A toy robot's driven shoulder turns on one upright pin, two to a toy, 200,000 a year. From the floor of its blind hole in an ABS frame, the stack is: hole mouth at 8.3, the bore tapering from about 3.05 there to 2.9; a link up to 17.3; a crank up to 19.8; then a coil spring that must be held 5.5 high, where it pushes with 10 N; and a washer 0.5 thick with a 3.2 hole. Link and crank have 3.2 bores and must turn freely. If a child lifts the toy by one arm, the pin sees about 350 N mm of bending at the frame. The assembler presses it in blind, through all these pieces.

The spring's height has to come out right without measuring, so the pin is made to bottom in its hole: 8.3 + 11.5 + 5.5 + 0.5 = 25.8 mm under the head. Pressed home, it sets the 10 N by itself.

It is headed from C10C wire and nickel-plated, 3 mm in diameter. The head is 5 mm across, enough to hold the washer. Bending stress with the toy hanging from one arm is 350 / 2.65 mm³ = 132 MPa, which the steel carries easily.

A knurl from 17.8 to 24.6 mm below the head lies wholly inside the frame's hole. Above it the shank is plain, where link and crank turn. The end tapers by 0.5 mm in radius over 1.2 mm, so the pin finds each bore on its way down.

The model, in CadQuery:

```python
"""Drive pin. z = 0 is under the head and +z runs down the shank, so the floor of the hole lies at z = 25.8.
The knurl is not drawn; the last pair in the pin's row of PINS says where it starts and ends."""

import cadquery as cq

PIN = 3
PIN_HEAD, PIN_HEAD_H, PIN_STEP = 5, 1, 3.6  # the heads, and the thick part of stepped shafts
PIN_POINT = (0.5, 1.2)  # a pin's point finds bores that are 0.5 out of line
THIN_PIN = 2
TRAVEL_GEARS_X = 37.5
AXLE_X, AXLE_GEAR_Z = 33.9, 7.8  # under the rear axle's head, and the start of its gear's hub in the train
LINK_PIN = 2.5


PINS = {
    "main": (PIN, 61, (33.6, 36.4)),
    "foot": (PIN, 79.5, (0.5, 3)),
    "chest": (PIN, 41.3, (0.5, 3)),
    "caster": (THIN_PIN, 21, (14.5, 19.8)),
    "roller": (THIN_PIN, 10.2, (2.4, 6.8)),
    "crank": (PIN, 52, (6.2, 8.4)),
    "stub": (PIN, 23.5, (12, 22.3)),
    "axle": (PIN, 35.5, (11.8, 16), (21, 34.3)),
    "shoulder": (PIN, 20, (12, 18.8)),
    "drive": (PIN, 25.8, (17.8, 24.6)),
    "wrist": (LINK_PIN, 12.5, (3.8, 7.8)),
}


def pin_profile(kind):
    """The rear axle has a step, against which its gear is pressed."""
    (d, length, *_), (narrow, point), step = PINS[kind], PIN_POINT, TRAVEL_GEARS_X + AXLE_GEAR_Z - AXLE_X
    r = d / 2
    neck = [(PIN_STEP / 2, 0), (PIN_STEP / 2, step), (r, step)] if kind == "axle" else [(r, 0)]
    head = neck[0][0] + (PIN_HEAD - PIN) / 2
    return [(0, -PIN_HEAD_H), (head - 0.3, -PIN_HEAD_H), (head, 0.3 - PIN_HEAD_H), (head, 0), *neck, (r, length - point), (r - narrow, length), (0, length)]


kind = "drive"

result = (
    cq.Workplane("XZ")
    .polyline(pin_profile(kind))
    .close()
    .revolve(360, (0, 0, 0), (0, 1, 0))
)
```
